The last gear of a toy's drive must turn a plug-in shaft at 177 rpm and bear 0.086 N m when stalled. Take z = 0 at the outer face of the cover. An acetal pinion of module 0.5 with 10 teeth, 20° and a profile shift of +0.35 drives it at 13 mm centre distance, from z 8.9 to 12.4; the ratio must be 4.2:1. On the pinion's axis a wheel of 17.7 mm diameter turns between z 6.4 and 8.9. Plain bores of 6.8 mm lie at z 0 to 3.2 and 13.8 to 16.6, and their faces limit end play. The shaft, a hexagon 4 mm across flats with corners rounded to 4.55 mm, enters from z = 0 and must stop at z 8. A child pushes it in and pulls it out. Yearly need: 60,000.

A ratio of 4.2 gives 42 teeth, and a shift of -0.35 balances the pinion's at the standard 13 mm centres. The face is 3 mm, from z 9.4 to 12.4. At stall the teeth carry 86 / 10.5 = 8.2 N. PA6 runs well against acetal and can be moulded complete, journals included.

The neighbouring wheel leaves a radius of 13 - 8.8 = 4.2 mm for the hub, so the shoulder is 7.6 mm in diameter. Shoulders at z 3.4 and 13.6 leave 0.2 mm at each bearing face. Both journals are 6.6 mm.

The blind hexagon is 4.1 mm across flats and ends at z 8. A slot 2.5 mm deep forms two jaws at its mouth, whose ribs grip the shaft. Since the shaft spreads these jaws, that journal tapers by about 0.1 mm toward its tip. A 4 mm hole cores the other end and leaves a 1.6 mm wall behind the socket.

The part in FreeCAD (millimetres):

```python
"""Output gear. Drawn where it sits in the unit: a journal in each half of the case, and a blind socket for the shaft. The slotted journal tapers by what the shaft spreads it."""

import math
import FreeCAD as App
import Part
from FreeCAD import Vector

HOLE = 4
SHAFT_HOLE = 4.8
DRAFT = 1
SOCKET_FLATS = 4.1  # the hexagon slides on a shaft and carries the torque
SOCKET_GRIP = 3.9
GRIP_RIB = 1
HUB_SLOT = 1
JAW_RIB = 1.2
RIB_RAMP = 0.4
BUSH = 7.6
FLOAT = 0.2  # end play at each face
WALL = 1.6
MODULE, SHIFT, BACKLASH = 0.5, 0.35, 0.1
OUTPUT_TEETH = 42
OUTPUT_FACE = 3
FIRST_Z = 3.4
OUTPUT_Z = 9.4
JOURNAL, SHOULDER, SOCKET_DEPTH, JOURNAL_JAW = 6.6, 7.6, 8, 2.5
CHAMBER_Z = 15


def cos(angle):
    return math.cos(math.radians(angle))


def sin(angle):
    return math.sin(math.radians(angle))


def post(diameter, z0, z1, taper=DRAFT):
    """A round boss or hole from z0 to z1, narrowing toward z1."""
    height = abs(z1 - z0)
    base, way = Vector(0, 0, z0), Vector(0, 0, z1 - z0)
    if taper:
        return Part.makeCone(diameter / 2, diameter / 2 - height * math.tan(math.radians(taper)), height, base, way)
    return Part.makeCylinder(diameter / 2, height, base, way)


def hexagon(flats, z):
    radius = flats / 2 / cos(30)
    points = [Vector(radius * cos(60 * k), radius * sin(60 * k), z) for k in range(6)]
    return Part.Face(Part.makePolygon(points + points[:1]))


def shaft_socket(z0, z1, rib):
    """The hexagon from z0 to z1, with a rib on two opposite flats over the first length rib."""
    flat, crest = SOCKET_FLATS / 2, SOCKET_GRIP / 2
    profile = [(crest, z0 - 1), (flat + 0.1, z0 - 1), (flat + 0.1, z0 + rib + 2 * RIB_RAMP), (crest, z0 + rib)]
    ribs = []
    for side in (-1, 1):
        points = [Vector(-GRIP_RIB / 2, side * y, z) for y, z in profile]
        ribs.append(Part.Face(Part.makePolygon(points + points[:1])).extrude(Vector(GRIP_RIB, 0, 0)))
    return hexagon(SOCKET_FLATS, z0).extrude(Vector(0, 0, z1 - z0)).cut(ribs)


def cut_shaft_socket(part, z0, z1, mouths, jaw):
    """A socket with a lead-in at each mouth (z, inward). A slot from z0 leaves two jaws of length jaw."""
    part = part.cut(shaft_socket(z0, z1, JAW_RIB))
    for z, way in mouths:
        part = part.cut(Part.makeCone(SHAFT_HOLE / 2, SHAFT_HOLE / 2 - 0.5, 0.5, Vector(0, 0, z), Vector(0, 0, way)))
    length = BUSH + 1
    return part.cut(Part.makeBox(length, HUB_SLOT, jaw, Vector(-length / 2, -HUB_SLOT / 2, z0)))


def gear(teeth, shift, z):
    """An involute outline, 20 degrees, with a tooth on +x."""
    pitch = MODULE * teeth / 2
    base, root, tip = pitch * cos(20), pitch - MODULE * (1.25 - shift), pitch + MODULE * min(1 + shift, 1.25)

    def involute(r):
        a = math.acos(min(base / r, 1))
        return math.degrees(math.tan(a) - a)

    def at(r, a):
        return Vector(r * cos(a), r * sin(a), z)

    def line(start, end):
        return Part.LineSegment(start, end).toShape()

    half = math.degrees((MODULE * (math.pi / 2 + 2 * shift * math.tan(math.radians(20))) - BACKLASH / 2) / (2 * pitch))
    flank = [(r, half + involute(pitch) - involute(r)) for r in (max(base, root), (max(base, root) + tip) / 2, tip)]
    step, foot = 360 / teeth, flank[0][1]
    edges = []
    for k in range(teeth):
        a = 360 * k / teeth
        if base > root:
            edges.append(line(at(root, a - foot), at(base, a - foot)))
        edges.append(Part.Arc(*[at(r, a - h) for r, h in flank]).toShape())
        edges.append(line(at(tip, a - flank[2][1]), at(tip, a + flank[2][1])))
        edges.append(Part.Arc(*[at(r, a + h) for r, h in reversed(flank)]).toShape())
        if base > root:
            edges.append(line(at(base, a + foot), at(root, a + foot)))
        edges.append(line(at(root, a + foot), at(root, a + step - foot)))
    return Part.Face(Part.Wire(edges))


end = CHAMBER_Z + WALL - FLOAT
part = gear(OUTPUT_TEETH, -SHIFT, OUTPUT_Z).extrude(Vector(0, 0, OUTPUT_FACE))
part = part.multiFuse([
    post(SHOULDER, OUTPUT_Z, FIRST_Z),
    post(SHOULDER, OUTPUT_Z + OUTPUT_FACE, CHAMBER_Z - WALL + FLOAT),
    post(JOURNAL, FIRST_Z, FLOAT),
    post(JOURNAL, OUTPUT_Z, end, taper=0),
]).removeSplitter()
part = cut_shaft_socket(part, FLOAT, SOCKET_DEPTH, [(FLOAT, 1)], JOURNAL_JAW)
part = part.cut(post(HOLE, end, SOCKET_DEPTH + WALL))

result = part.removeSplitter()
Part.show(result)
```
